Fingers must be kept from a motor's 104 mm fan to ISO 13857, and the fan's air must be led forward along the cooling fins. Measured from the fins' rear end, away from the motor, the fan turns between 24.5 and 37.5 mm, the shaft ends at 38.5 mm, and four posts with M3 threads stand at 18.5 mm, one on each side, 64.4 mm from the axis; the fin tips form four sides, each arched to a 105 mm radius and at most 64 mm from the axis. A customer's mounting plate can lie 70 mm below that axis, the air is damp, and output is 20,000 a year.

Guard and air duct are one deep cup, blanked and drawn from 0.8 mm DC01 and then painted. Its sides follow the fins with a 0.5 mm gap and lap them by 2.5 mm, so little air escapes over the tips and most runs between the fins. The cup is 45 mm long, which puts its outer face 5 mm beyond the blades; at that distance square openings may be 6 mm. Eighty of them open about 28 cm², with 2 mm webs between. They are pierced after drawing, so they stay square. Inside radii of 9 mm at the end and 14 mm at the corners are over ten times the sheet's thickness, which eases the draw. One 3.4 mm hole on each side meets a post. The outside stands 65.3 mm from the axis, which leaves 4.7 mm above the customer's plate for a screw head.

The part in FreeCAD (millimetres):

```python
"""Cowl. Z = 0 is its open rim, 2.5 mm forward of the fins' rear end, and Z points away from the motor.

COWL_Z and COWL_SCREW_Z are measured from the motor's mounting face, at its other end.
"""

from math import atan2, degrees, hypot, sqrt

import FreeCAD as App
import Part
from FreeCAD import Vector

CLEAR = {3: 3.4, 4: 4.5, 6: 6.6, 8: 9}  # ISO 273
FIN_TOP = 64
FIN_ARC = 105
COWL_Z, COWL_L, COWL_T, COWL_GAP = 145, 45, 0.8, 0.5
COWL_DIAGONAL, COWL_CORNER, COWL_EDGE, COWL_SCREW_Z = 67, 14, 9, 166
FIN_CENTRE = FIN_TOP - FIN_ARC
GRILLE_R, GRILLE_HOLE, GRILLE_PITCH = 42, 6, 8  # ISO 13857, for blades 5 behind it
X, Y, Z = Vector(1, 0, 0), Vector(0, 1, 0), Vector(0, 0, 1)


def cowl_form(grow):
    """The cowl's inside, grown: four sides that follow the fins and four flats between them."""
    # Centres of the two round corners at the ends of a flat; growing leaves them in place
    across = COWL_DIAGONAL - COWL_CORNER
    reach = FIN_ARC + COWL_GAP - COWL_CORNER
    shift = FIN_CENTRE / sqrt(2)
    along = shift + sqrt(reach**2 - (across - shift) ** 2)
    x, y = (across + along) / sqrt(2), (across - along) / sqrt(2)
    first, second = Vector(x, y, 0), Vector(y, x, 0)
    angle = degrees(atan2(y, x - FIN_CENTRE))

    radius = COWL_CORNER + grow
    out = Vector(radius / sqrt(2), radius / sqrt(2), 0)
    quarter = [
        Part.makeCircle(FIN_ARC + COWL_GAP + grow, Vector(FIN_CENTRE, 0, 0), Z, -angle, angle),
        Part.makeCircle(radius, first, Z, angle, 45),
        Part.makeLine(first + out, second + out),
        Part.makeCircle(radius, second, Z, 45, 90 - angle),
    ]
    edges = [edge.rotated(Vector(), Z, 90 * k) for k in range(4) for edge in quarter]

    height = COWL_L - COWL_T + grow
    form = Part.Face(Part.Wire(edges)).extrude(Vector(0, 0, height))
    top = [e for e in form.Edges if e.CenterOfMass.z > height - 0.01]
    return form.makeFillet(COWL_EDGE + grow, top)


GRILLE = [(a * GRILLE_PITCH, b * GRILLE_PITCH) for a in range(-5, 6) for b in range(-5, 6) if 1.5 < hypot(a, b) < GRILLE_R / GRILLE_PITCH]

outside, inside = cowl_form(COWL_T), cowl_form(0)
cowl = outside.cut(inside)

hole = Part.makeBox(GRILLE_HOLE, GRILLE_HOLE, 2, Vector(-GRILLE_HOLE / 2, -GRILLE_HOLE / 2, COWL_L - 2))
hole = hole.makeFillet(1, [e for e in hole.Edges if e.BoundBox.ZLength > 1])
cowl = cowl.cut([hole.translated(Vector(x, y, 0)) for x, y in GRILLE])

for side in (X, Y):
    start = side * -COWL_DIAGONAL + Vector(0, 0, COWL_SCREW_Z - COWL_Z)
    cowl = cowl.cut(Part.makeCylinder(CLEAR[3] / 2, 2 * COWL_DIAGONAL, start, side))

result = cowl
Part.show(result)
```
